A hose boom has to be held out to the side of a hanging robot's turret, far enough for the robot's arm to swing between the two.

Datum: the turret's vertical flat, the middle of its two M10 threads (80 mm apart on a level line, 23 mm deep), distances outward from the flat.
- The swinging arm reaches 101 mm out, and a soft cable loop on it about 111. Leave the arm itself at least 15 mm.
- The boom is a 45 mm steel angle that lies flat against your outer face. Its two M10 screws, also 80 mm apart, sit 24 mm lower than the turret's.
- Stay within 100 mm of the middle to either side, and between 20 mm above the turret's threads and 45 below.

The boom weighs 3.2 kg with its centre 445 mm to one side, and 68 N hang from it at 1,005 mm. The turret starts and stops hard. It is fitted on site, from the outside, 400 times a year.

The arm's 101 mm plus a margin of 15 gives at least 116, so the block is 120 mm long and leaves 19, and about 9 at the soft cable loop.

The load twists it: 68 × 1.005 + 31 × 0.445 = 82 N m, or 1.0 kN up and down at two screws 80 mm apart. Friction takes that: a preload of 20 kN gives about 3 kN at each screw. A solid block of 6061, milled in three set-ups, is stiff in twist and needs no welding. It is powder-coated, except on its two end faces and in the counterbores and threads. These are masked, because a coat that is clamped there would creep and let the preload go.

The body is 110 mm wide and 30 high. At its outer end a lip, 30 mm thick, grows to 52 mm high to reach the boom's lower screws. Their M10 threads are 22 mm deep, which aluminium needs more than steel would.

The turret's screws go in from outside through 18 mm counterbores, 50 mm deep. That leaves 70 mm under the heads, so M10 x 90 is enough.

A window of 48 x 64 mm between the screws saves 0.24 kg and leaves two rails of 31 x 30 mm.

The model, in CadQuery:

```python
"""Boom outrigger, drawn upside down: +Z points down on the hanging robot.

The turret's flat is at y = -176 and outward is -Y. The middle of its two threads is at x = 0, z = 320.
"""

import math
import cadquery as cq

PITCH = 1.5
CLEAR = 11
SINK = 18
POINT = math.tan(math.radians(20))

BASE_HIGH = 200
DISC_FROM = BASE_HIGH + 105
BOOM_FLAT = -176
BOOM_SPAN = 80
OUTRIGGER_GRIP = 70
OUTRIGGER_LONG, OUTRIGGER_WIDE, OUTRIGGER_THICK, OUTRIGGER_LIP = 120, 110, 30, (30, 357)  # the lip's thickness and its lower edge
BOOM_Y = BOOM_FLAT - OUTRIGGER_LONG
BOOM_SCREW, BOOM_DEPTH = 10, 22

lip, low = OUTRIGGER_LIP
high = low - DISC_FROM

part = (
    cq.Workplane("XY", origin=(0, BOOM_FLAT - OUTRIGGER_LONG / 2, DISC_FROM))
    .rect(OUTRIGGER_WIDE, OUTRIGGER_LONG)
    .extrude(high)
    .edges("|Z")
    .fillet(3)
)

step = cq.Workplane("XY", origin=(0, BOOM_Y + lip, DISC_FROM + OUTRIGGER_THICK)).box(
    2 * OUTRIGGER_WIDE, OUTRIGGER_LONG, 60, centered=(True, False, False)
)
window = (
    cq.Workplane("XY", origin=(0, BOOM_FLAT - 46, DISC_FROM))
    .rect(48, 64)
    .extrude(high)
    .edges("|Z")
    .fillet(11)
)
part = part.cut(step).cut(window)

# Clearance holes, sunk down to the heads
part = (
    part.copyWorkplane(cq.Workplane("XZ", origin=(0, BOOM_Y, 0)))
    .pushPoints([(BOOM_SPAN / 2, 320), (-BOOM_SPAN / 2, 320)])
    .cboreHole(CLEAR, SINK, OUTRIGGER_LONG - OUTRIGGER_GRIP, OUTRIGGER_LONG)
)

# Tapped holes for the boom
core = BOOM_SCREW - PITCH
deep = BOOM_DEPTH + 3 * PITCH
tapped = (
    cq.Workplane("XY")
    .polyline([
        (0, 0),
        (BOOM_SCREW / 2, 0),
        (BOOM_SCREW / 2, BOOM_DEPTH),
        (core / 2, BOOM_DEPTH),
        (core / 2, deep),
        (0, deep + core / 2 * POINT),
    ])
    .close()
    .revolve(360, (0, 0), (0, 1))
)
for x in (BOOM_SPAN / 2, -BOOM_SPAN / 2):
    part = part.cut(tapped.translate((x, BOOM_Y, 344)))

result = part
```
